A long-range quadcopter of 2.6 kg flies on four 8-inch propellers. Two of them turn anticlockwise, seen from above; this is that one.

What it must do:
- give 29 N of thrust at about 20,000 rpm, with no more than about 0.37 N m;
- hover efficiently at 6.3 N;
- fit a 5 mm shaft that stands 15 mm above its seat, and leave room for an M5 flange nut, 7.1 high and 11.8 across;
- be driven through a flat, grooved seat, 13.6 across;
- keep clear of the next propeller, whose axis is 218 mm away;
- survive grass and light knocks, and be replaced by the pilot.

Expect 6,000 a year, and spares on top.

Thrust in a limited diameter asks for blade area, so I use three blades of 100 mm radius. That leaves 18 mm to the next disc. The pitch is about 4 inches in the outer half. The chord is widest at 39 mm radius, about 22 mm, and narrows towards the tip.

Glass-filled nylon, PA6-GF30, is stiff enough at speed and tough in grass. Injection moulding gives twisted blades in one shot. Each blade has a round nose and a tail 0.4 mm thick that the melt can still fill.

The sections' centres lie on one line, so the pull at speed stretches the blade and hardly bends it. Thickness grows from 1 mm at the tip to 3.3 at 11 mm radius, and then flares into the hub. I estimate 35 MPa at most, to be confirmed by spinning.

The hub is 7 mm high, which leaves the nut its full thread, and has 0.7 degrees of draft. Solid, its wall would be 4 mm and would sink, so six small cores thin it from above, under the nut. The bore is 5.03 mm.

The model, in CadQuery:

```python
"""Propeller CCW."""

import math
import cadquery as cq

HUB_D, HUB_H, HUB_BORE, DRAFT = 13, 7, 5.03, 0.7
HUB_CORES, HUB_CORE_D, HUB_CORE_L = 6, 1.7, 5  # under the nut
BLADES, CAMBER, TAIL_LAND = 3, 0.04, 0.4
BLADE_ROWS = [(3, 4.6, 4.5, -4.6, 2.0, 5.4), (5.5, 5.0, 4.7, -4.8, 1.9, 5.2), (7, 5.4, 5.2, -4.9, 1.7, 4.3), (8.5, 5.8, 5.6, -5.1, 1.5, 3.7),
              (11, 6.6, 6.1, -5.6, 1.2, 3.3), (17, 9.0, 7.1, -6.9, 0.7, 2.8), (27, 11.7, 7.9, -7.9, 0.5, 2.3), (39, 12.9, 7.9, -8.0, 0.6, 2.0),
              (53, 12.6, 7.2, -7.1, 1.3, 1.7), (69, 11.1, 6.2, -5.7, 2.3, 1.4), (86, 8.5, 5.3, -4.2, 2.9, 1.2), (96, 6.4, 4.8, -3.4, 3.1, 1.1),
              (98.5, 5.2, 4.6, -3.2, 3.2, 1.0), (100, 2.8, 4.2, -3.1, 3.2, 1.0)]
BLADE_STATIONS = [3, 5.5, 7, 8.5, 11, 15, 20, 26, 32, 39, 46, 53, 61, 69, 77, 84, 89, 93, 96, 98, 99.2, 100]


def blade_row(radius):
    """The row at this radius, on a smooth curve through BLADE_ROWS."""
    rows = BLADE_ROWS
    k = max(i for i in range(len(rows) - 1) if rows[i][0] <= radius)
    span = rows[k + 1][0] - rows[k][0]
    t = (radius - rows[k][0]) / span

    def slope(i, c):
        rates = [(rows[j + 1][c] - rows[j][c]) / (rows[j + 1][0] - rows[j][0]) for j in (max(i - 1, 0), min(i, len(rows) - 2))]
        return 2 * rates[0] * rates[1] / sum(rates) if rates[0] * rates[1] > 0 else 0

    return [(1 + 2 * t) * (1 - t) ** 2 * rows[k][c] + t * (1 - t) ** 2 * span * slope(k, c) + t * t * (3 - 2 * t) * rows[k + 1][c]
            + t * t * (t - 1) * span * slope(k + 1, c) for c in range(1, 6)]


def blade_line(radius, side, steps=10):
    """Points from the round nose to the thin tail: side 1 is the upper face, -1 the lower, 0 the camber line."""
    lead_y, lead_z, trail_y, trail_z, thick = blade_row(radius)
    points = []
    for k in range(steps + 1):
        t = (k / steps) ** 2
        depth = TAIL_LAND * t + (thick - TAIL_LAND / 3) * 2.6 * math.sqrt(t) * (1 - t)
        rise = 4 * t * (1 - t) * CAMBER * (lead_y - trail_y) * min(radius / 25, 1)
        points.append((lead_y + (trail_y - lead_y) * t, lead_z + (trail_z - lead_z) * t + rise + side * depth / 2))
    return points


def make_propeller_ccw():
    sections = []
    for radius in BLADE_STATIONS:
        aerofoil = [cq.Vector(radius, y, z) for y, z in blade_line(radius, 1)[:0:-1] + blade_line(radius, -1)]
        skin = cq.Edge.makeSpline(aerofoil, parameters=list(range(len(aerofoil))))
        sections.append(cq.Wire.assembleEdges([skin, cq.Edge.makeLine(aerofoil[-1], aerofoil[0])]))
    blade = cq.Solid.makeLoft(sections)
    blades = cq.Workplane("XY").polarArray(0, 0, 360, BLADES).eachpoint(blade)

    lean = math.tan(math.radians(DRAFT))
    hub = (
        cq.Workplane("XZ")
        .polyline([(-HUB_BORE / 2, 0), (-HUB_D / 2 - HUB_H * lean, 0), (-HUB_D / 2, HUB_H), (-HUB_BORE / 2, HUB_H)])
        .close()
        .revolve(360, (0, 0, 0), (0, 1, 0))
    )
    core = cq.Solid.makeCone(HUB_CORE_D / 2, HUB_CORE_D / 2 + HUB_CORE_L * lean, HUB_CORE_L)
    cores = (
        cq.Workplane("XY", origin=(0, 0, HUB_H - HUB_CORE_L))
        .polarArray((HUB_D + HUB_BORE) / 4, 180 / HUB_CORES, 360, HUB_CORES)
        .eachpoint(core)
    )
    return hub.union(blades).cut(cores)


result = make_propeller_ccw()
```
